The base of a wheeled gait trainer has two side rails of square steel tube. Their rear ends are open and stand where people walk past. Each needs a permanent closure.

- Rail: mild steel tube 50 × 50 mm, 2 mm wall, 5 mm outer corner radius, sawn square.
- Close the 46 × 46 mm opening fully, against dirt, water and fingertips.
- Nothing may stand out sideways past the tube's outer faces.
- It must survive knocks against walls and door frames, and never come off.
- The rails are powder coated after all work on them is done.
- Indoor use.
- 120 a year.

A closure that never comes off a steel tube is best welded, so the cap is mild steel like the rail. It is a flat 2 mm plate, as thick as the tube's wall, laser-cut with no further forming.

The size follows from the weld. At 48 × 48 mm the plate overlaps the 46 mm opening by 1 mm on each side, so it can't fall in. It also stops 1 mm short of the tube's outer faces. That leaves a ledge on the wall's end for the bead, which can then be dressed flush. The 4 mm corners keep the same 1 mm ledge round the tube's 5 mm radius. The coating afterwards covers plate, weld and rail together.

CAD program (OpenSCAD, mm):

```openscad
// Rail cap.

$fn = 96;

TUBE = 50;
TUBE_R = 5;

// A rectangle with round corners.
module slab(width, depth, radius) {
    offset(r = radius)
        square([width - 2 * radius, depth - 2 * radius], center = true);
}

linear_extrude(height = 2)
    slab(TUBE - 2, TUBE - 2, TUBE_R - 1);
```
